- One of eight uprights on the hub of a pallet turntable. Each holds the upper end of a strut that carries the table's outer part.
- Datum: the hub plate's top face, to which the upright is welded, 877 from the table's axis.
- A screw pad, 140 wide and 80 high, is welded to its outer side with its middle 707 up.
- There the strut pulls 4.7 kN outward and 2.8 kN down.
- A ring of square bars, 80 wide, is welded on top of all eight; its underside is 767 up.
- The ring shares the load, but one upright should hold its strut alone.
- 800 a year.

If the ring gives no help, the upright is a cantilever: 4.7 kN × 0.707 m = 3.3 kN m at the hub plate, and the downward pull on its outer side adds up to 0.2. A square tube of 80 × 4 has a section modulus of about 27,800 mm³, which gives 126 MPa. S355 bears that with a factor of 2.8, and welds well.

The width of 80 also matches the bars on top, and the flat outer side takes the pad.

Both ends are plain square saw cuts, 767 apart. There are no holes, because every neighbour is welded on.

CAD program (CadQuery, mm):

```python
"""Post."""

import cadquery as cq

SEAT_Z, SEAT_T = 197, 30  # the steel ring that carries the turntable's slewing ring; z: its underside above the floor
GROUT = 3  # the slewing ring is levelled, then bedded in poured resin below and above
SLEW_HIGH, SLEW_STEP = 70, 10
HUB_T = 20
POST_W, POST_WALL, POST_TOP = 80, 4, 1100
SEAT_TOP = SEAT_Z + SEAT_T
SLEW_Z = SEAT_TOP + GROUT
SLEW_TOP = SLEW_Z + SLEW_STEP + SLEW_HIGH
HUB_Z = SLEW_TOP + GROUT
w = POST_W
wall = POST_WALL
long = POST_TOP - HUB_Z - HUB_T

bore = (
    cq.Workplane("XY")
    .rect(w - 2 * wall, w - 2 * wall)
    .extrude(long)
    .edges("|Z")
    .fillet(wall)
)
bar = (
    cq.Workplane("XY")
    .rect(w, w)
    .extrude(long)
    .edges("|Z")
    .fillet(2 * wall)
    .cut(bore)
)

result = bar
```
